- Clear front of a liquid-filled pressure gauge, read from 1 m. If the pressure tube inside splits, the window must hold about 2 bar until a plug blows out, and must never shatter toward the operator.
- Heights are from the front of the case's rim. The rim is 106 mm across and curves down, on a 2.2 mm radius, into a 98 mm bore.
- An O-ring, 101 x 2.5 mm, lies on the rim. The window's inner face sits at 2 mm, which squeezes it by 20%. The window must keep the ring centred and prevent a squeeze beyond about a third.
- A steel bezel holds the front: 107 mm inside, inner corner radius 2 mm, opening 94 mm.
- The pointer's hub reaches 0.4 mm.
- The scale in view ends at a radius of 38.3 mm.
- Glycol inside; oil mist and splashes outside; -10 to +50 °C.
- 20,000 windows a year.

Glass would shatter, so I use polycarbonate, 4 mm thick. Even if it were held only at its rim, 2 bar would give 1.26 x 0.2 x 53² / 4² = 44 MPa at the centre, under the plastic's yield of about 60 MPa. The burst case still has to be tested.

Injection moulding makes the disc and its seal rib in one shot. The disc is 106.6 mm across, which leaves 0.2 mm to the bezel all round, and its front edge follows the bezel's 2 mm corner.

The rib behind it, about 1.6 mm wide and 1.8 mm high, has two jobs. Its outside, 101 mm across, centres the O-ring. Its end stands about 0.3 mm off the case's flare, so a hard push lands on metal before the ring is crushed.

Edge and rib have 1° of draft. The gate is at the rim, where the bezel hides it. Its insert leaves a 5 mm wide mark on the inner face, which ends at a radius of 41.5 mm, outside the scale.

The part in FreeCAD (millimetres):

```python
"""Window. z = 0 is its inner face, 2 mm in front of the case's rim; z points toward the reader."""

import math

import FreeCAD as App
import Part
from FreeCAD import Vector

SEAL_BORE = 101
WINDOW_D, WINDOW_T = 106.6, 4
RIB_W, RIB_H, RIB_ROOT, MOULD_DRAFT = 1.6, 1.8, 0.8, 1  # locates the seal, and lands on the case's flare before the seal is crushed
GATE_PAD_R = 41.5
GATE_PAD_W = 5
GATE_PAD_H = 0.2
GATE_PAD_TAPER = 60
BEZEL_T = 0.5
BEZEL_CORNER = 2.5


def outline(corners):
    """A face in the XZ plane from corners (x, z) and rounded corners (x, z, radius)."""
    points = [Vector(corner[0], 0, corner[1]) for corner in corners]
    bends = []
    for i, corner in enumerate(corners):
        point = points[i]
        if len(corner) == 2:
            bends.append((point,))
            continue
        radius = corner[2]
        back = (points[i - 1] - point).normalize()
        ahead = (points[(i + 1) % len(points)] - point).normalize()
        half = back.getAngle(ahead) / 2
        reach = radius / math.tan(half)
        middle = point + (back + ahead).normalize() * (radius / math.sin(half) - radius)
        bends.append((point + back * reach, middle, point + ahead * reach))
    edges = []
    for i, bend in enumerate(bends):
        edges.append(Part.makeLine(bends[i - 1][-1], bend[0]))
        if len(bend) == 3:
            edges.append(Part.Arc(*bend).toShape())
    return Part.Face(Part.Wire(edges))


def turned(corners):
    """A body of revolution about z from a half section (r, z)."""
    return outline(corners).revolve(Vector(0, 0, 0), Vector(0, 0, 1), 360)


def pad_outline(inset, z):
    """The gate pad's outline at height z, drawn in by inset: round towards the centre, ending under the rib."""
    half = GATE_PAD_W / 2 - inset
    end_r = rib_r - RIB_W / 2 - inset
    start_x = GATE_PAD_R + GATE_PAD_W / 2
    end_x = math.sqrt(end_r**2 - half**2)
    a, b = Vector(start_x, half, z), Vector(start_x, -half, z)
    c, d = Vector(end_x, -half, z), Vector(end_x, half, z)
    return Part.Wire([
        Part.Arc(a, Vector(start_x - half, 0, z), b).toShape(),
        Part.makeLine(b, c),
        Part.Arc(c, Vector(end_r, 0, z), d).toShape(),
        Part.makeLine(d, a),
    ])


slope, rib_r = math.tan(math.radians(MOULD_DRAFT)), SEAL_BORE / 2
window = turned([(0, 0), (rib_r - RIB_W, 0, RIB_ROOT), (rib_r - RIB_W + RIB_H * slope, -RIB_H), (rib_r - RIB_H * slope, -RIB_H),
                 (rib_r, 0, RIB_ROOT), (WINDOW_D / 2, 0), (WINDOW_D / 2 - WINDOW_T * slope, WINDOW_T, BEZEL_CORNER - BEZEL_T), (0, WINDOW_T)])
pad_inset = GATE_PAD_H * math.tan(math.radians(GATE_PAD_TAPER))
gate_pad = Part.makeLoft([pad_outline(0, 0), pad_outline(pad_inset, -GATE_PAD_H)], True, True)

result = window.fuse(gate_pad).removeSplitter()
Part.show(result)
```
